Each pole of a 125 A breaker needs a conductor from its supply terminal to its fixed contact. At a 25 kA fault it should help to throw the contact arm open. Sizes in mm: y from the breaker's centre toward the supply end, z from its back.
- Lug: up to 16 wide, on a face at z 21, with an M6 screw at y 60.5 and its nut below. The cable may pull with 200 N.
- The case gives a seat 16.4 wide at z 18.5, from y 49.5 outward, and an M2.5 screw from behind at y 52.3.
- Contact tip: 5.5 square, brazed on at y 34, z 12.
- The closed arm runs from the tip toward −y, its underside at z 15.
- Room: case floor at z 3, chute cheeks 17.6 apart, a wall at y 25. An insulating screen fills y 44.2 to 45 above z 7.5; behind it the case wall stands at y 47.8.
- At most 4 A/mm².
- 600,000 a year.

The path of the current decides the shape. From the terminal the strap drops behind the screen, runs along the floor, then folds back so that its last run leads toward the supply end. The arm above carries the same current the other way, so the two repel. The floor run pulls the opposite way, but it lies 6.5 mm lower and acts more weakly.

It is stamped and bent from copper, 16 × 2.5 mm: 125 A/40 mm² = 3.1 A/mm², and 3.7 beside the tapped hole. Silver plating keeps the lug joint from oxidising. All bends have a 2 mm inside radius, so the fold is a plain half turn with a 4 mm gap.

The M2.5 hole is tapped in the strap itself, which saves a nut, and its edge is 1.5 mm clear of the bend. The M6 hole is 6.6 mm. Ten coined grooves, 0.15 mm deep, run across the pad and bite into the lug against the cable's pull.

The model, in CadQuery:

```python
"""Line strap."""

import cadquery as cq

FLOOR = 3
TERMINAL_Y, TERMINAL_Z, STRAP_END, PAD_R = 60.5, 21, 66.8, 2  # M6 terminals, 121 apart, for cable lugs that reach 9 past their hole
STRAP_T = 2.5
STRAP_W = 8
STRAP_R = 2
LINE_Y = 46.3
STRAP_SCREW_Y = 52.3
STRAP_Z = TERMINAL_Z - STRAP_T
STRAP_THREAD = 2.5
TERMINAL_HOLE = 6.6
FOLD_Y = 27.5
RUNNER_Y = 41
TIP_Z = FLOOR + 2 * (STRAP_T + STRAP_R)

OUTER_R = STRAP_R + STRAP_T
RISER_BACK = LINE_Y - STRAP_T / 2
RISER_FRONT = LINE_Y + STRAP_T / 2
BEND_Y = FOLD_Y + STRAP_T / 2 + STRAP_R  # axis of the folded end
SERRATION_W = 0.6
SERRATIONS = [TERMINAL_Y + 1.2 * (k - 4.5) for k in range(10)]

# the bent strip, drawn from the side
strap = (
    cq.Workplane("YZ", origin=(-STRAP_W, 0, 0))
    .moveTo(STRAP_END, TERMINAL_Z)
    .lineTo(RISER_BACK + OUTER_R, TERMINAL_Z)
    .tangentArcPoint((RISER_BACK, TERMINAL_Z - OUTER_R), relative=False)
    .lineTo(RISER_BACK, FLOOR + OUTER_R)
    .tangentArcPoint((RISER_BACK - STRAP_R, FLOOR + STRAP_T), relative=False)
    .lineTo(BEND_Y, FLOOR + STRAP_T)
    .tangentArcPoint((BEND_Y, TIP_Z - STRAP_T), relative=False)
    .lineTo(RUNNER_Y, TIP_Z - STRAP_T)
    .lineTo(RUNNER_Y, TIP_Z)
    .lineTo(BEND_Y, TIP_Z)
    .tangentArcPoint((BEND_Y, FLOOR), relative=False)
    .lineTo(RISER_FRONT - OUTER_R, FLOOR)
    .tangentArcPoint((RISER_FRONT, FLOOR + OUTER_R), relative=False)
    .lineTo(RISER_FRONT, STRAP_Z - STRAP_R)
    .tangentArcPoint((RISER_FRONT + STRAP_R, STRAP_Z), relative=False)
    .lineTo(STRAP_END, STRAP_Z)
    .close()
    .extrude(2 * STRAP_W)
    .edges("|Z and >Y")
    .fillet(PAD_R)
)

# terminal pad
strap = (
    strap.copyWorkplane(cq.Workplane("XY", origin=(0, 0, TERMINAL_Z)))
    .pushPoints([(0, TERMINAL_Y)])
    .hole(TERMINAL_HOLE, STRAP_T)
    .copyWorkplane(cq.Workplane("XY", origin=(0, 0, TERMINAL_Z)))
    .pushPoints([(0, STRAP_SCREW_Y)])
    .hole(STRAP_THREAD, STRAP_T)
)

serrations = cq.Workplane("YZ", origin=(-STRAP_W, 0, 0))
for y in SERRATIONS:  # coined serrations bite into the lug
    serrations = serrations.polyline(
        [(y - SERRATION_W / 2, TERMINAL_Z), (y, TERMINAL_Z - 0.15), (y + SERRATION_W / 2, TERMINAL_Z)]
    ).close()

result = strap.cut(serrations.extrude(2 * STRAP_W))
```
